This frame holds a gripper's whole gear train under its guide. Datum: the gripper's centre line at the top face, z up, x through the thickness.

- Output shaft, vertical at y 4.71: upper bearing ring 27.98 across, 4 high, flush on top; wheel 26.5 across, z -12.7 to -6.7; foot bearing 9 x 4, bottom at z -17.
- Worm, along x at y -12.79, z -9.7, 11 across: bearing 13 x 5 from x -12.5, fixed both ways by a clamp plate on two M2 at (y, z) ±(5.8, -6.9) from the axis; floating bearing 9 x 4 from x 5.8.
- Idler pin 2.97 at y -3, z -26.91; idler starts at x 10.4.
- Motor at y 0, z -40.07, face at x 6.5, 28 across: pilot 10, M2 holes on a 17 circle.
- Guide: M2.5 at (7.5, ±19.4), (-7.5, 19.4); 2 mm dowel at (0, -17).
- Encoder board at z -22: M1.6 at y 4.71 ±7.5; its socket, 7 wide at y 4.71, stands 2.9 above that and is plugged from -x.
- Room: x ±15; y ±22 to z -19, then ±17. Down to z -19 a housing tongue at each end, 6.4 wide about x 0 with 2.2 radii at its root, comes in to y ±19.55.
- Worm thrust 100 N.
- 1,500 a year.

Every gear centre depends on this part, so it is one block of 6061-T6 rather than bolted plates. Worm bore, idler hole and motor pilot are cut in one clamping, which holds the spur gears' centres.

The head, 22 mm high, surrounds worm and wheel. The wheel's chamber is 27.1 mm across and breaks through both sides, since the head is only 22.65 mm thick. A narrow ledge above it seats the bearing ring.

The thrust bearing's seat is 4.85 mm deep. The 5 mm bearing stands 0.15 mm proud, so the clamp plate always presses on the bearing before it reaches the carrier. The seat's shoulder is cut away toward the wheel, where only a sliver would remain. The other worm bearing can slide in its seat.

Below the head only a 3.8 mm plate continues, with the motor behind it and the gears in front. Three motor screws are sunk in it; the fourth hole would lie under the idler.

The guide screws pass through 16.5 mm wings beside worm and motor, so they can be reached with the gear train complete.

The part in CadQuery (millimetres):

```python
"""Carrier. Origin on the gripper's centre line, in the face that meets the guide."""

import cadquery as cq
from math import cos, pi, radians, sin, sqrt, tan

LEAD_IN = 0.3
PITCH = {1.6: 0.35, 2: 0.4, 2.5: 0.45, 3: 0.5, 4: 0.7, 10: 1}
CLEARANCE = {1.6: 1.8, 2: 2.2, 2.5: 2.9, 3: 3.4}
PIN_D = 2
RETAINER_THREAD = 5.2
ENCODER_THREAD = 4.6
DOWEL_ROOM = 3.5
POCKET_R = 2.2
RACK_M = 0.5
WORM_M = 0.5
WORM_D = 10
WHEEL_TEETH = 50
SPUR_M = 0.3
MOTOR_TEETH = 18
IDLER_TEETH = 72
GEAR_TEETH = 60
WHEEL_R = WORM_M * WHEEL_TEETH / 2
PINION_Y = 3 * pi * RACK_M  # three rack teeth off the middle: the wheel gets its room, and both jaws stay alike
WORM_Y = PINION_Y - WHEEL_R - WORM_D / 2
SMALL_BEARING = (4, 9, 4, 5.6, 7.6)
THRUST_BEARING = (4, 13, 5, 6.9, 10.6)  # takes the worm's thrust both ways: 84 N at the rated grip, a sixth of its static rating
THRUST_X, THRUST_PROUD = -12.5, 0.15  # the bearing stands out of its seat, so that the retainer clamps even the narrowest ring
CARRIER_X, CARRIER_Y, CARRIER_H, WING_H, WING_R = (THRUST_X + THRUST_PROUD, 10.3), 21.7, 22, 16.5, 2.7
THRUST_SEAT = THRUST_BEARING[2] - THRUST_PROUD
PLATE_X, PLATE_R, PLATE_CORNER = 6.5, 14.3, 13
NOTCH_W, NOTCH_Y, CHANNEL_W, ENCODER_GAP = 10, 19.3, 11.4, 3.5
WORM_Z, IDLER_Y = -9.7, -3
IDLER_Z = WORM_Z - sqrt((SPUR_M * (GEAR_TEETH + IDLER_TEETH) / 2) ** 2 - (IDLER_Y - WORM_Y) ** 2)
MOTOR_Z = IDLER_Z - sqrt((SPUR_M * (IDLER_TEETH + MOTOR_TEETH) / 2) ** 2 - IDLER_Y ** 2)
CHAMBER_D = 27.1
CHAMBER_Z = -13.2
FOOT_LIP_D = 7.8
WORM_BORE, WORM_BORE_END = 11.5, 5.5
UNDERCUT_D, UNDERCUT_W, UNDERCUT_X, UNDERCUT_OFF = 8, 3, -8.5, 3.3  # behind the thrust bearing, off the worm's axis toward the wheel
LOWER_BEARING_Z = -17
CARRIER_SCREWS = [(7.5, -19.4), (7.5, 19.4), (-7.5, 19.4)]  # beside worm and motor, so the gearbox comes off whole
CARRIER_DOWEL = (0, -17)  # long, so that it enters the guide before the pinion meets the racks
RING_D = 28
RING_H = 4
RETAINER_PITCH = 18
RETAINER_TURN = 40
STUD_SHANK = 3
MOTOR_PILOT = (10, 1.5)
MOTOR_PCD = 17
MOTOR_HOLES = [(MOTOR_PCD / 2 * u, MOTOR_PCD / 2 * v) for u, v in ((1, 0), (0, 1), (0, -1), (-1, 0))]
MOTOR_SCREWS = MOTOR_HOLES[:3]  # the fourth lies under the idler
MOTOR_COUNTERBORE = (4.3, 2.2)
ENCODER_PITCH = 15
ENCODER_SCREWS = [(0, -ENCODER_PITCH / 2), (0, ENCODER_PITCH / 2)]


def drill_depth(m, depth):
    """Depth at full diameter of the core hole under a thread of that depth."""
    return round(depth + 1.5 * PITCH[m] + 0.1, 1)


def blind_hole(d, depth, m=0, thread=0):
    """A hole down from z = 0 that ends in a 140 degree point, with a thread M m at its mouth."""
    point = d / 2 * tan(radians(20))
    mouth = [(m / 2, 0), (m / 2, -thread), (d / 2, -thread)] if m else [(d / 2, 0)]
    return (
        cq.Workplane("XZ")
        .polyline([(0, -depth - point), (d / 2, -depth), *mouth[::-1], (0, 0)])
        .close()
        .revolve(360, (0, 0, 0), (0, 1, 0))
        .val()
    )


def tapped(m, depth):
    return blind_hole(m - PITCH[m], drill_depth(m, depth), m, depth)


def sink(piece, tool, face, spots):
    """Sinks a hole into the piece at each spot of a face."""
    return piece.copyWorkplane(face).pushPoints(spots).cutEach(lambda spot: tool.moved(spot), True)


def mirrored(half):
    """Corners (x, y, radius) of an outline from its half on one side of x = 0."""
    return half + [(-x, y, r) for x, y, r in half[::-1]]


def rounded(corners):
    """A sketch through corners (x, y, radius), given anticlockwise."""
    outline = cq.Sketch().polygon([c[:2] for c in corners + corners[:1]])
    for x, y, r in corners:
        if r:
            outline = outline.vertices(cq.selectors.NearestToPointSelector((x, y, 0))).fillet(r).reset()
    return outline


WING = [(-CARRIER_Y, 0, 0), (-CARRIER_Y, -WING_H, 0), (-PLATE_R, -WING_H, WING_R)]
CHANNEL = [(PINION_Y + y, z, r) for y, z, r in mirrored([(CHANNEL_W / 2, -CARRIER_H, 0), (CHANNEL_W / 2, ENCODER_GAP - CARRIER_H, POCKET_R)])]
HEAD = mirrored([*WING, (-PLATE_R, -CARRIER_H, 0)])
PLATE = mirrored([*WING, (-PLATE_R, MOTOR_Z - PLATE_R, PLATE_CORNER)])
NOTCH = mirrored([(NOTCH_W / 2, NOTCH_Y, POCKET_R), (NOTCH_W / 2, CARRIER_Y + 3, 0)])
RETAINER_SCREWS = [(-RETAINER_PITCH / 2, 0), (RETAINER_PITCH / 2, 0)]


def across(x, y, z):
    """The workplane of a piece whose axis runs through the thickness; its own x points down."""
    return cq.Workplane(cq.Plane(origin=(x, y, z), xDir=(0, 0, -1), normal=(1, 0, 0)))


TOP = cq.Workplane("XY")
ENCODER_FACE = cq.Workplane(cq.Plane(origin=(0, PINION_Y, -CARRIER_H), xDir=(1, 0, 0), normal=(0, 0, -1)))
THRUST_MOUTH = cq.Workplane(
    cq.Plane(
        origin=(CARRIER_X[0], WORM_Y, WORM_Z),
        xDir=(0, sin(radians(RETAINER_TURN)), -cos(radians(RETAINER_TURN))),
        normal=(-1, 0, 0),
    )
)

head = cq.Workplane("YZ", origin=(CARRIER_X[0], 0, 0)).placeSketch(rounded(HEAD)).extrude(PLATE_X - CARRIER_X[0])
channel = cq.Workplane("YZ", origin=(CARRIER_X[0], 0, 0)).placeSketch(rounded(CHANNEL)).extrude(PLATE_X - CARRIER_X[0])
plate = cq.Workplane("YZ", origin=(PLATE_X, 0, 0)).placeSketch(rounded(PLATE)).extrude(CARRIER_X[1] - PLATE_X)
notch = cq.Workplane("XY").placeSketch(rounded(NOTCH)).extrude(-WING_H)
carrier = head.cut(channel).union(plate).cut(notch).cut(notch.rotate((0, 0, 0), (0, 0, 1), 180))

# Ring seat, wheel chamber, and the foot bearing's seat and lip
seat_d = SMALL_BEARING[1]
carrier = (
    carrier.copyWorkplane(TOP)
    .pushPoints([(0, PINION_Y)])
    .cskHole(RING_D, RING_D + 2 * LEAD_IN, 90, RING_H)
    .pushPoints([(0, PINION_Y)])
    .cboreHole(FOOT_LIP_D, CHAMBER_D, -CHAMBER_Z, CARRIER_H)
    .copyWorkplane(cq.Workplane("XY", origin=(0, PINION_Y, CHAMBER_Z)))
    .cskHole(seat_d, seat_d + 2 * LEAD_IN, 90, CHAMBER_Z - LOWER_BEARING_Z)
)

# The worm's bore: the retainer clamps the thrust bearing in its seat, and the far bearing floats
carrier = (
    carrier.copyWorkplane(THRUST_MOUTH)
    .cskHole(THRUST_BEARING[1], THRUST_BEARING[1] + 2 * LEAD_IN, 90, THRUST_SEAT)
    .copyWorkplane(THRUST_MOUTH)
    .hole(WORM_BORE, WORM_BORE_END - CARRIER_X[0])
    .copyWorkplane(across(CARRIER_X[1], WORM_Y, WORM_Z))
    .cskHole(seat_d, seat_d + 2 * LEAD_IN, 90, CARRIER_X[1] - WORM_BORE_END)
)
carrier = sink(carrier, tapped(2, RETAINER_THREAD), THRUST_MOUTH, RETAINER_SCREWS)

# The seat's shoulder is cut away where the wheel's chamber would leave only a sliver of it
carrier = carrier.cut(across(UNDERCUT_X, WORM_Y + UNDERCUT_OFF, WORM_Z).circle(UNDERCUT_D / 2).extrude(UNDERCUT_W))

# Idler stud, motor pilot and motor screws
carrier = (
    carrier.copyWorkplane(across(CARRIER_X[1], IDLER_Y, IDLER_Z))
    .hole(STUD_SHANK, CARRIER_X[1] - PLATE_X)
    .copyWorkplane(across(CARRIER_X[1], 0, MOTOR_Z))
    .hole(MOTOR_PILOT[0], CARRIER_X[1] - PLATE_X)
    .pushPoints(MOTOR_SCREWS)
    .cboreHole(CLEARANCE[2], MOTOR_COUNTERBORE[0], MOTOR_COUNTERBORE[1], CARRIER_X[1] - PLATE_X)
)

# Screws and dowel to the guide, and the encoder's screws
carrier = carrier.copyWorkplane(TOP).pushPoints(CARRIER_SCREWS).hole(CLEARANCE[2.5], WING_H)
carrier = sink(carrier, blind_hole(PIN_D, DOWEL_ROOM), TOP, [CARRIER_DOWEL])
carrier = sink(carrier, tapped(1.6, ENCODER_THREAD), ENCODER_FACE, ENCODER_SCREWS)

result = carrier
```
